An overhead drum holds a large vertical drive, and this is its floor. Measured from the drive's axis, rolled shells of 605 mm outer radius stand on it, and flat pads close it at x = ±560. A tube 965.2 mm outside and 920.75 inside hangs below and carries about 40 kN. A bearing 870 mm across is lowered through the floor, and a 900 mm disc turns level with it. Front and rear, a stop bracket 38.1 mm thick bolts up from below with seven M20 x 70 screws on a 545 mm radius, every 6° from 69° to 105° off the x axis, and two 20 mm dowels at 64° and 110°. A stop puts up to 42 kN on one screw. Three floors are needed a year.

The floor is one ring of S235 plate, plasma cut and welded into the drum. Its underside is then milled and ground as the seat for the stop brackets.

The bore is 920.75 mm, flush with the tube below. The bearing passes through it, and the 900 mm disc turns with 10 mm of room all round. Outside, the 605 mm radius is cut flat at 560 on both sides, where the pads are welded on.

The finished thickness is 34 mm. A 70 mm screw through a 38.1 mm bracket reaches 32 mm into it, so about 1.6 diameters of M20 thread carry the load and no nuts are needed inside the drum. There are 14 threads and four reamed dowel holes, all right through.

CAD program (CadQuery, mm):

```python
"""Drum floor."""

from math import cos, radians, sin
import cadquery as cq

G34 = 34
LEAD_IN = 0.5
PAD_X = 560
DRUM_R = 605
SKIRT_D, SKIRT_WALL = 965.2, 22.225
HANGER_R = 545
HANGER_SCREW_AT = range(-105, -68, 6)
HANGER_DOWEL_AT = (-110, -64)


def polar(r, angle):
    return r * cos(radians(angle)), r * sin(radians(angle))


HANGER_SCREWS, HANGER_DOWELS = ([polar(HANGER_R, angle) for angle in angles] for angles in (HANGER_SCREW_AT, HANGER_DOWEL_AT))


def drum_ring(t, bore):
    return (
        cq.Workplane("XY")
        .circle(DRUM_R)
        .circle(bore / 2)
        .extrude(t)
        .intersect(cq.Workplane("XY").box(2 * PAD_X, 2 * DRUM_R + 2, t, centered=(True, True, False)))
    )


floor = (
    drum_ring(G34, SKIRT_D - 2 * SKIRT_WALL)
    .faces("<Z")
    .workplane(origin=(0, 0, 0))
    .pushPoints([(x, s * y) for x, y in HANGER_SCREWS for s in (1, -1)])
    .hole(20)
    # H7 dowel holes with a lead-in, from a face.
    .pushPoints([(x, s * y) for x, y in HANGER_DOWELS for s in (1, -1)])
    .cskHole(20, 20 + 2 * LEAD_IN, 90)
)

result = floor
```
